If control of a linear stage is lost, two of these stop its slider at either end. Each must absorb 1.8 J while the motor still pushes it with 537 N. Metal meets metal after 5 mm of squeeze.

It stands on a flat face of the slider and must touch the end block when that block is 17 away. The face has a pocket: 7.4 in diameter and 4.5 deep, with a 0.5 chamfer at the mouth and a groove 8.2 in diameter from 2.5 to 4 deep. The part must stay in by itself and be replaceable without tools. A side wall runs 6 from its axis. At the front end the ball nut's flange comes within 5.8 of the axis on the other side, over the first 8 from the face. Indoors, some grease about. 800 a year.

It works as a short column, 17 long and 10 across, in urethane of 98 Shore A. With a modulus of about 75 MPa its stiffness is 75 × 78.5 / 17 = 346 N/mm. The 1.8 J alone squeezes it 3.2 mm.

With the motor still pushing 537 N it would need 5.1 mm, 0.1 more than there is, so metal just touches in that worst case. A thicker column would be stiffer, but squeezed by 30 % this one already swells to about 12 across and fills the room beside the wall, and at the front, with the pocket where it is, it would press about 0.2 against the nut's flange. Thinning it there would cost stiffness that it can't spare, so I ask the slider's designer to set the pockets 1 higher. The wall stays 6 from the axis, the flange is then 6.1 away and clears the swollen column by 0.1, and 0.9 of metal is left above the groove. The modulus is an estimate and needs a test: before the lot is turned, a sample of the rod must show at least 80 MPa, which gives 370 N/mm and stops the slider in 4.9 mm. If it shows less, I take a harder grade, and first try one in the pocket: its foot is stiffer too, and must still go in and come out by hand.

The foot has a 7.4 neck and an 8.2 barb, tapered to 7 at the tip. It is pushed through the mouth, squeezing 0.4 a side, and catches in the groove. A hard blow may press the foot 0.5 deeper, onto the pocket's floor.

I turn only the foot, on 10 mm rod that keeps its own surface.

The part in CadQuery (millimetres):

```python
"""Bumper. Origin: in the shoulder that bears on the slider's face; z points to the end block."""

import cadquery as cq

BUMPER_D = 10
BUMPER_L = 17
BUMPER_MOUTH, BUMPER_NECK = 7.4, 2.5
BARB_D = 8.2
BARB_W = 1.5
BARB_LAND = 0.5
BARB_TIP = 7

body, neck, barb, foot = BUMPER_D / 2, BUMPER_MOUTH / 2, BARB_D / 2, BUMPER_NECK + BARB_W

result = (
    cq.Workplane("XZ")
    .polyline([
        (0, -foot),
        (BARB_TIP / 2, -foot),
        (barb, -BUMPER_NECK - BARB_LAND),
        (barb, -BUMPER_NECK),
        (neck, -BUMPER_NECK),
        (neck, 0),
        (body, 0),
        (body, BUMPER_L),
        (0, BUMPER_L),
    ])
    .close()
    .revolve(360, (0, 0, 0), (0, 1, 0))
)
```
